An angle sensor at a motor's rear end is turned by hand until it reads zero, and must then be fixed there for good. Its 190 g stator sits in an aluminium hub of 80 mm outside diameter and 52.4 mm bore. A shoulder on the stator, stepping from 52.4 down to 48 mm, stands 0.2 mm proud of the hub's face; the hub can be tapped. A 4 mm cable leaves the stator sideways 11 mm behind that shoulder and is already attached when this piece goes on from behind. Shocks of 5 g add only about 9 N. The yearly number is 1,500.

The cable is in the way of a closed ring, so the clamp is a C: 48.6 mm inside, 80 mm outside, with a 16 mm opening that passes over the cable. The opening is wider than the 4 mm cable needs, so the clamp still passes it when the zero lies up to about 8 degrees to either side.

The inner edge laps 1.9 mm over the stator's shoulder. Because the shoulder stands 0.2 mm proud, two M4 screws press the clamp on the stator and not just on the hub. They sit opposite each other at 33 mm radius, near the middle of the hub's land.

For 9 N of shock a flat 3 mm plate is ample. It is laser cut from S235 without any bend, tumbled and zinc plated. The corners at the opening are rounded to 1.5 mm to spare the cable.

The part in OpenSCAD (millimetres):

```openscad
// Resolver clamp.

$fn = 192;

CLEARANCE_M4 = 4.5;  // ISO 273 medium
REAR_HUB_D = 80;
RESOLVER_BODY_D = 48;
CLAMP_T = 3;
CLAMP_PLAY = 0.6;
CLAMP_SCREW_AT = 33;
CLAMP_GAP = 16;  // the clamp is open where the resolver's lead passes
RESOLVER_LEAD_ANGLE = 90;

CLAMP_HOLES = [[CLAMP_SCREW_AT, 0], [-CLAMP_SCREW_AT, 0]];

module open_ring() {
    difference() {
        circle(d = REAR_HUB_D);
        circle(d = RESOLVER_BODY_D + CLAMP_PLAY);
        rotate(RESOLVER_LEAD_ANGLE)
            translate([0, -CLAMP_GAP / 2])
                square([REAR_HUB_D, CLAMP_GAP]);
    }
}

module clamp() {
    linear_extrude(height = CLAMP_T)
        difference() {
            offset(r = CLAMP_T / 2)
                offset(delta = -CLAMP_T / 2)
                    open_ring();
            for (at = CLAMP_HOLES)
                translate(at)
                    circle(d = CLEARANCE_M4);
        }
}

clamp();
```
